A robot's wrist tilts about this shaft, and the shaft itself turns to roll the tool through a bevel gear. z = 0 is the middle of the wrist.
- Outer bearings, in the forearm: 10 x 19 x 5 at z ±32.15 to ±37.15.
- Bearings of the wrist housing, same size: z -18.5 to -13.5 and 15.5 to 20.5. Inner rings are 12.9 across.
- Bevel gear hub: 10 mm bore, z 6.5 to 15, with a 0.5 mm shim before it and another behind it. Sprocket: 10 mm bore, z 20.5 to 32.15. Each has a keyway for a 3 x 3 x 8 key.
- A spacer sleeve and a third 0.5 mm shim fill the left side between the bearings.
- Gear and right-hand parts go on from the right, the others from the left; all must stack against one fixed point.
- Peak torque from sprocket to gear: 4.2 N m. The housing presses with about 280 N at z -16.
- 150 a year; indoors.

The stack needs something to push against from both sides, so the shaft has a single collar, from z -13.5 to 6. On its left it stops the housing's bearing, on its right the shim and gear. It is 12.6 mm across, so it bears on the inner ring's 12.9 mm and never rubs on the seal.

Everything else is 9.98 mm, a sliding fit in the 10 mm bores, out to z ±37.15, where the outer bearings end. No ring grooves or threads are needed, as the forearm's bearings shut the stack in.

Two key slots, 1.8 mm deep, take gear and sprocket. On the 8.2 mm left there, 4.2 N m gives 16 x 4,200 / (π x 8.2³) = 39 MPa. The housing's 280 N bends the shaft with about 4 N m at z -16, or 41 MPa. Turned C45 has ample strength for both, and a plain stepped bar is the cheapest form for it.

The part in build123d (millimetres):

```python
"""Cross shaft."""

import math
from build123d import *

SHAFT_FIT = 0.02
SHIM_T = 0.5
BEARING_6800 = (10, 19, 5)
PLATE_T = 6.35
FORE_OUT = 38.5
FORE_IN = FORE_OUT - PLATE_T
OUTER_LANE = 25
SMALL_KEY = (3, 8, 1.8)
CROSS_SHAFT_D, LEFT_SEAT_Z, GEAR_FACE_Z, GEAR_HUB_Z = 10, -13.5, 6.5, 15


def chamfered(points):
    """A profile of (diameter, z), with a chamfer at each corner that has a third number."""
    out = []
    for k, (d, z, *size) in enumerate(points):
        for near in (points[k - 1], points[(k + 1) % len(points)]) if size else ():
            step = size[0] / math.hypot((near[0] - d) / 2, near[1] - z)
            out.append((d + (near[0] - d) * step, z + (near[1] - z) * step))
        if not size:
            out.append((d, z))
    return out


def half_section(points):
    """The sketch that a turned piece is revolved from: (diameter, z) up the outside and down the bore."""
    with BuildSketch(Plane.XZ) as sketch:
        with BuildLine():
            Polyline([(d / 2, z) for d, z in chamfered(points)], close=True)
        make_face()
    return sketch.sketch


def key_slot(d, key, z):
    """The key's seat on the shaft's +x side."""
    with BuildSketch(Plane.YZ.offset(d / 2 - key[2])) as slot:
        with Locations((0, z)):
            SlotOverall(key[1], key[0], rotation=90)
    extrude(slot.sketch, key[0], mode=Mode.SUBTRACT)


CROSS_END, CROSS_SEAT_D, COLLAR_D, COLLAR_END = FORE_IN + BEARING_6800[2], CROSS_SHAFT_D - SHAFT_FIT, 12.6, GEAR_FACE_Z - SHIM_T
CROSS_KEYS = ((GEAR_FACE_Z + GEAR_HUB_Z) / 2, OUTER_LANE + 1)
CROSS_SHAFT_PROFILE = [(0, -CROSS_END), (CROSS_SEAT_D, -CROSS_END, 0.5), (CROSS_SEAT_D, LEFT_SEAT_Z), (COLLAR_D, LEFT_SEAT_Z), (COLLAR_D, COLLAR_END), (CROSS_SEAT_D, COLLAR_END), (CROSS_SEAT_D, CROSS_END, 0.5), (0, CROSS_END)]

with BuildPart() as shaft:
    revolve(half_section(CROSS_SHAFT_PROFILE), Axis.Z)
    for z in CROSS_KEYS:
        key_slot(CROSS_SHAFT_D, SMALL_KEY, z)

result = shaft.part
```
